Three of these shoes, under one steel strap, hold two round hulls together at a quick-release joint. Each hull ends in a flange 8 mm long at radius 90.5; behind it a 20° flank drops to a groove of radius 86.5, which ends 18.5 mm from the joint. The strap is 36 mm wide, lies at radius 95.8 and pulls with up to 1,500 N. M3 screws fix strap and latch to a shoe, on the joint's centre line, 34° and 50° either side of the shoe's middle.

Tightening must draw the hulls together even when both flanges are a few tenths out. Opening the strap must free them. The joint lives in sea water and gets opened on deck. There are two such joints on a vehicle, so 360 shoes a year.

A shoe must bear on the two sloped flanks and nowhere else. Its inside follows the flanges at 20°, but web and lips stand 0.8 mm clear of the flange tops and groove floors. That travel can take up 2 × 0.8 × tan 20° = 0.58 mm along the hulls. The lips reach 3.2 mm below the flange tops. To clear them at its ends too, 56° from the middle, a shoe lifts by 3.2 / cos 56° = 5.7 mm.

At 1,500 N, and with no friction to help, each flank pushes outward with about 22 N per millimetre of arc. The 4.5 mm web over the joint sees roughly 35 MPa, light work for 6061-T6. It is also thick enough for the M3 threads, which are tapped through.

Each shoe spans 112°, leaving gaps of 8° so that the ends never meet before the flanks are tight. I turn one grooved ring and split it into three, which gives all of them the same flanks. Then they are anodised.

The model, in build123d:

```python
"""Narrow band shoe."""

import math
from build123d import *

HULL_R = 95.25
SINK = 0.1  # a countersunk head lies this far under the face
WIDE, NARROW = 58, 36
FLANGE_L = {WIDE: 17, NARROW: 8}
FLANGE_R, GROOVE_R, FLANK = 90.5, 86.5, 20
SHOE_R = 95.8
SHOE_DRAW = 0.8  # a shoe's way to the bottom of its groove: it takes up 0.58 along the hull
SHOE_ARC = 112
EDGE_SCREW_X, EDGE_SCREW_ANGLES = 23, (-45, 0, 45)
LATCH_ANGLES = (10, 26)  # from the middle of the gap between two shoes


def around(x, angle, r=HULL_R, y=0):
    """On a cylinder of radius r, with z pointing outward at that angle; y shifts it sideways along the skin."""
    return Location((x, 0, 0), (angle, 0, 0)) * Pos(0, y, math.sqrt(r * r - y * y))


def lifted(places, by):
    return [p * Pos(0, 0, by) for p in places]


def shoe_holes(width):
    """(x, angle from the shoe's middle): the latch's holes at both ends, and on a wide shoe the pairs at its edges."""
    latch = [(0, s * (60 - a)) for s in (-1, 1) for a in LATCH_ANGLES]
    return latch + [(s * EDGE_SCREW_X, a) for a in EDGE_SCREW_ANGLES for s in (-1, 1) if width == WIDE]


def mirrored(profile, length):
    return [(length - x, r) for x, r in reversed(profile)]


def shoe_inside(width):
    """Half of a shoe's inner face, from its middle: the web, the flank that bears on the hull's, and the lip."""
    slope = math.tan(math.radians(FLANK))
    return [(FLANGE_L[width] + (FLANGE_R - r) * slope, r) for r in (FLANGE_R + SHOE_DRAW, GROOVE_R + SHOE_DRAW)] + [(width / 2, GROOVE_R + SHOE_DRAW)]


def half_section(outside, inside=None, plane=Plane.XY):
    """The face between two turned profiles, or between one and its axis."""
    inside = inside or [(outside[0][0], 0), (outside[-1][0], 0)]
    points = [*outside, *reversed(inside), outside[0][:2]]
    with BuildSketch(plane) as section:
        with BuildLine():
            for a, b in zip(points, points[1:]):
                if len(b) == 3:
                    RadiusArc(a[:2], b[:2], b[2])
                elif math.dist(a[:2], b) > 1e-6:
                    Line(a[:2], b)
        make_face()
    return section.sketch.face()


def drill_point(d):
    return d / 2 / math.tan(math.radians(59))


class Bore(BasePartObject):
    """A hole down z in steps of (diameter, depth), cut at the active places; it starts a little above a curved face."""

    def __init__(self, *steps, point=False, sunk=None, above=1.5):
        points, top = [(above, 0)], above
        if sunk:
            points += [(above, sunk / 2), (0, sunk / 2)]
            top = (steps[0][0] - sunk) / 2
        for d, depth in steps:
            points += [(top, d / 2), (-depth, d / 2)]
            top = -depth
        points.append((top - drill_point(steps[-1][0]) * point, 0))
        face = Face(Wire.make_polygon([(r, 0, z) for z, r in points]))
        super().__init__(Solid.revolve(face, 360, Axis.Z).rotate(Axis.Z, 10), mode=Mode.SUBTRACT)


def sunk(places):
    return lifted(places, -SINK)


width = NARROW

inside = shoe_inside(width)
start = Plane.XY.rotated((90 - SHOE_ARC / 2, 0, 0))
with BuildPart() as shoe:
    revolve(half_section([(-width / 2, SHOE_R), (width / 2, SHOE_R)], mirrored(inside, 0) + inside, start), Axis.X, SHOE_ARC)
    with Locations(*[around(x, a, SHOE_R) for x, a in shoe_holes(width)]):
        Bore((3, SHOE_R - GROOVE_R))

result = shoe.part
```
